Grit thrown up by a robot's tracks collects where the rear flipper's shaft leaves its bearing cap, and would wear the shaft seal there. Design a guard that turns with the flipper. Measure from the arm's inner face toward the body.

- The shaft is 39.98 mm across and runs up to the arm.
- The fixed bearing cap, 58 mm across, ends 3.5 mm from the arm, with the seal in its end.
- The next fixed part beyond the cap's body lies 30 mm from the arm.
- The guard turns slowly, 50° a second, and carries no load but stones and mud.
- It must come off the shaft's end only when the arm is off.
- Twenty are needed a year.

The gap between arm and cap is 3.5 mm. A flat disc in it would leave the seal open from the side, so I make a cup that reaches back over the cap. It is 14 mm deep and overlaps the cap by 10.5 mm, so grit has to turn round the rim to reach the seal.

The floor is 2 mm thick and leaves 1.5 mm to the cap's end. The wall is also 2 mm. The cup is 94 mm across, which leaves 16 mm round the cap, wide enough for mud to fall out again.

The 40.02 mm bore slips over the shaft with a thin gap for adhesive, and the arm then shuts it in. It is turned from 6061 bar, with no screws and no tooling.

The part in FreeCAD (millimetres):

```python
"""Dirt shield. Cup behind a rear arm, which keeps grit from the seal."""

from math import hypot

import FreeCAD as App
import Part
from FreeCAD import Vector

LEAD = 0.5  # lead-in chamfer
FLIPPER_BEARING = (40, 52, 7)
SHIELD_D, SHIELD_L, SHIELD_WALL = 94, 14, 2


def broken(points):
    """A line of (r, z) corners; a third number is the corner's chamfer."""
    out = []
    for k, p in enumerate(points):
        if len(p) == 2:
            out.append(p)
            continue
        for q in (points[k - 1], points[(k + 1) % len(points)]):
            f = p[2] / hypot(q[0] - p[0], q[1] - p[1])
            out.append((p[0] + f * (q[0] - p[0]), p[1] + f * (q[1] - p[1])))
    return out


def half_section(points):
    corners = [Vector(r, 0, z) for r, z in broken(points)]
    return Part.Face(Part.makePolygon(corners + corners[:1]))


SHIELD_SECTION = [(FLIPPER_BEARING[0] / 2 + 0.01, 0, 0.3), (SHIELD_D / 2, 0, 1), (SHIELD_D / 2, SHIELD_L, LEAD), (SHIELD_D / 2 - SHIELD_WALL, SHIELD_L),
                  (SHIELD_D / 2 - SHIELD_WALL, SHIELD_WALL), (FLIPPER_BEARING[0] / 2 + 0.01, SHIELD_WALL, 0.3)]

shield = half_section(SHIELD_SECTION).revolve(Vector(0, 0, 0), Vector(0, 0, 1), 360)

result = shield
Part.show(result)
```
